- Four of these clamp the sections of a motor body together, 12,000 a year.
- Datum: the seat under the head, distances toward the tip.
- The way is 5.5 mm wide and 158 mm long. Then comes an M5 thread in cast aluminium, 11.5 mm deep.
- The head lies in a counterbore 9 mm wide and 6 mm deep, and must stay below its rim.
- The joints must not slip under 18 N m of motor torque. The screws stand 45 mm from the axis; friction is about 0.15.
- The body warms and cools with every shift, and its joints settle a little.
- Oil splash at the head end.

To hold 18 N m by friction, each screw must pull at least 18 / (4 × 0.15 × 0.045) = 667 N. Tightened to 3.5 N m it gives about 3,500 N, five times that. In the M5 thread, the weakest section, this is 3,500 / 14.2 = 246 MPa, well within class 8.8.

At 168 mm it reaches 10 mm into the aluminium, twice its diameter, and stops 1.5 mm short of the thread's end. The slim shank stretches about 0.17 mm, so a joint that settles by 0.01 mm costs only some 6 % of the pull.

23MnB4 wire is cold-headed, then hardened and zinc plated. The thread, 16 mm long, is rolled up from the shank, so one wire size serves both and nothing is cut away. The head is 8.5 mm across and 5 mm high with a 4 mm hexagon socket, and ends 1 mm below the rim.

CAD program (build123d, mm):

```python
"""Tie screw."""

from build123d import *

TIE_D = 5
TIE_L = 168
TIE_SHANK_D, TIE_THREAD_L = 4.48, 16  # the thread is rolled up from the shank
TIE_HEAD_D, TIE_HEAD_H, TIE_KEY, TIE_KEY_DEPTH = 8.5, 5, 4, 2.8  # head as ISO 4762 M5
UP = (Align.CENTER, Align.CENTER, Align.MIN)


def outline(corners, plane=Plane.XY):
    """A polygon; a third number at a corner is its radius."""
    with BuildSketch() as flat:
        Polygon(*[c[:2] for c in corners], align=None)
        for x, y, radius in (c for c in corners if len(c) > 2):
            fillet(flat.vertices().sort_by_distance((x, y, 0))[0], radius)
    face = flat.face()
    return plane * (face if face.normal_at().Z > 0 else -face)


def section(corners):
    """Half a section through the axis, as (radius, z)."""
    return outline(corners, Plane.XZ)


def tie_blank_contour():
    """The tie screw before its thread is rolled, from the tip to the top of its head."""
    shank, head = TIE_SHANK_D / 2, TIE_HEAD_D / 2
    return [(0, -TIE_L), (shank - 0.3, -TIE_L), (shank, 0.5 - TIE_L), (shank, -0.25), (shank + 0.25, 0), (head - 0.3, 0), (head, 0.3),
            (head, TIE_HEAD_H - 0.5), (head - 0.5, TIE_HEAD_H), (0, TIE_HEAD_H)]


with BuildPart() as screw:
    revolve(section(tie_blank_contour()), Axis.Z)
    with Locations((0, 0, -TIE_L)):
        Cylinder(TIE_D / 2, TIE_THREAD_L, align=UP)
    with BuildSketch(Plane.XY.offset(TIE_HEAD_H)):
        RegularPolygon(TIE_KEY / 2, 6, major_radius=False)
    extrude(amount=-TIE_KEY_DEPTH, mode=Mode.SUBTRACT)

result = screw.part
```
